When staff overfill the tank of a disinfection robot, the surplus has to reach the floor without wetting the battery and boards below. This part leads it down, together with whatever the drip tray catches. Heights are above the floor, all on one vertical axis. The ABS tray's floor, 2 mm thick with its top at 197 mm, has a 32.3 mm hole. Below it are a 32.6 mm hole in a steel deck (191 to 195 mm), a 33 mm hole in the chassis (69 to 74 mm) and a 42 mm opening in the floating skirt (26 to 29 mm), which can shift 4.5 mm sideways. A rubber check valve, 23 mm across, hangs from the tank's overflow down to 148 mm and must keep room round it for the tray's water. The liquid is dilute peroxide or hypochlorous acid. 300 a year.

Nothing here asks for more than a straight pipe, so I saw it from stock PVC, 32 mm outside with a 2 mm wall. PVC stands the disinfectant and bonds into the tray's hole with 0.15 mm all round.

The 28 mm bore leaves 2.5 mm round the check valve, through which the tray's water runs off while the valve hangs in the same pipe. The top is flush with the tray's floor, so no rim holds water back. The foot ends 22 mm above the floor, 4 mm below the skirt, so drips fall clear of it. That makes the pipe 175 mm long. In the skirt's opening it has 5 mm on every side, which is more than the skirt moves.

The part in CadQuery (millimetres):

```python
"""Scupper. Leads the tank's overflow, and what the tray catches, past the electrics to the floor.
z = 0 is the pipe's foot, 22 above the floor."""

import cadquery as cq

BASE_WALL = 3
BELT_TOP = 198
TANK_DECK_TOP = BELT_TOP - BASE_WALL
TRAY_WALL = 2
TANK_Z = TANK_DECK_TOP + TRAY_WALL
SCUPPER_D = 32
SCUPPER_Z = 22

d = SCUPPER_D
wall = 2
length = TANK_Z - SCUPPER_Z

result = cq.Workplane("XY").circle(d / 2).circle(d / 2 - wall).extrude(length)
```
